A toy car's gearbox needs its first reduction gear: two per car, 400,000 a year. All teeth are module 0.4, 20 degrees. Distances along the axis are in mm from the car's middle plane.

The gear is driven by a 9-tooth acetal motor pinion, profile shift +0.4, lying from 9.05 to 11.15, with its centre 7.8 away. It drives a 32-tooth acetal wheel, shift −0.4, from 11.5 to 13.1, with its centre 8.4 away and a tip radius of 6.72.

It turns freely on a fixed 1 mm steel pin, between a thrust face at 9.7 and the cover's inside at 16. The room round it is 13.4 across. The motor turns at 13,250 rpm and gives at most 0.47 mN·m. Grease is applied once, at assembly.

The centre distances settle the teeth: 2 × 7.8 / 0.4 − 9 = 30 on the wheel, and 2 × 8.4 / 0.4 − 32 = 10 on the pinion. Both mates are acetal, so this gear is nylon 6, to keep like from rubbing on like. It is injection moulded in one piece.

The wheel is 1.2 mm wide, and its 12.64 mm tip circle clears the room by 0.38 mm. Its profile is shifted inward, and the small pinion's outward, to match their mates. The load is light: 0.47 × 30 / 9 = 1.6 mN·m, or 0.8 N on the pinion's teeth at their 2 mm pitch radius.

Beyond the pinion a plain hub, 2.8 mm across, runs on to 15.8. It gives the gear 6 mm of length on its pin, so it can't tilt much. The bore is 1.1 mm, and the end play is 0.3 mm.

CAD program (CadQuery, mm):

```python
"""First gear."""

from math import acos, cos, degrees, pi, radians, sin, tan
import cadquery as cq

draft = 0.5
gap = 0.1  # the pinion runs this far past its mate, and the hub ends twice this short of the cover
module, shift, backlash, pressure_angle = 0.4, 0.4, 0.08, 20
pinion_addendum, wheel_addendum, root_clearance = 0.9, 1.2, 0.2  # in modules
stages = [(9, 30), (10, 32), (10, 30)]  # pinion and wheel, from the motor on: 32 to 1
cover_in = 16
first_face = (9.8, 11)
second_face = (11.5, 13.1)
pin_d = 1
bore_play = 0.1


def post(d, end, root, slope=draft):
    """A round boss along z, d across at its end and wider by the draft at its root."""
    h = abs(root - end)
    return turned([(0, root), (d / 2 + h * tan(radians(slope)), root), (d / 2, end), (0, end)])


def polar(r, angle):
    return r * cos(radians(angle)), r * sin(radians(angle))


def turned(points):
    """A solid of revolution about z, from its (radius, z) corners."""
    return cq.Workplane("XZ").polyline(points).close().revolve(360, (0, 0, 0), (0, 1, 0))


def teeth(count, z):
    """Involute teeth. Pinions are shifted outward, wheels inward as far. The wheels' long teeth keep the contact ratio over 1 with the centres 0.2 too far apart."""
    x, addendum, mate_addendum = (shift, pinion_addendum, wheel_addendum) if count < 17 else (-shift, wheel_addendum, pinion_addendum)
    pitch_r, alpha = module * count / 2, radians(pressure_angle)
    base_r, root_r, tip_r = pitch_r * cos(alpha), pitch_r + module * (x - mate_addendum - root_clearance), pitch_r + module * (x + addendum)
    mid_r = (2 * base_r + tip_r) / 3
    thickness = module * (pi / 2 + 2 * x * tan(alpha)) - backlash / 2

    def flank(r, middle, side):
        roll = acos(base_r / max(r, base_r))
        return polar(r, middle + side * degrees(thickness / 2 / pitch_r + tan(alpha) - alpha - tan(roll) + roll))

    pitch = 360 / count
    outline = cq.Workplane("XY", origin=(0, 0, z)).moveTo(*flank(root_r, 0, -1))
    for middle in (k * pitch for k in range(count)):
        outline = (
            outline.lineTo(*flank(base_r, middle, -1))
            .threePointArc(flank(mid_r, middle, -1), flank(tip_r, middle, -1))
            .threePointArc(polar(tip_r, middle), flank(tip_r, middle, 1))
            .threePointArc(flank(mid_r, middle, 1), flank(base_r, middle, 1))
            .lineTo(*flank(root_r, middle, 1))
            .threePointArc(polar(root_r, middle + pitch / 2), flank(root_r, middle + pitch, -1))
        )
    return outline.close()


wheel = stages[0][1]
pinion = stages[1][0]
face = first_face
next_face = second_face

low, high, r = face[0], cover_in - 2 * gap, (pin_d + bore_play) / 2
gear = (
    teeth(wheel, face[0])
    .extrude(face[1] - face[0])
    .union(teeth(pinion, face[1]).extrude(next_face[1] + gap - face[1]))
    .union(post(2.8, high, next_face[1] + gap))
    .cut(turned([(0, low), (r + 0.2, low), (r, low + 0.3), (r, high), (0, high)]))
)

result = gear
```
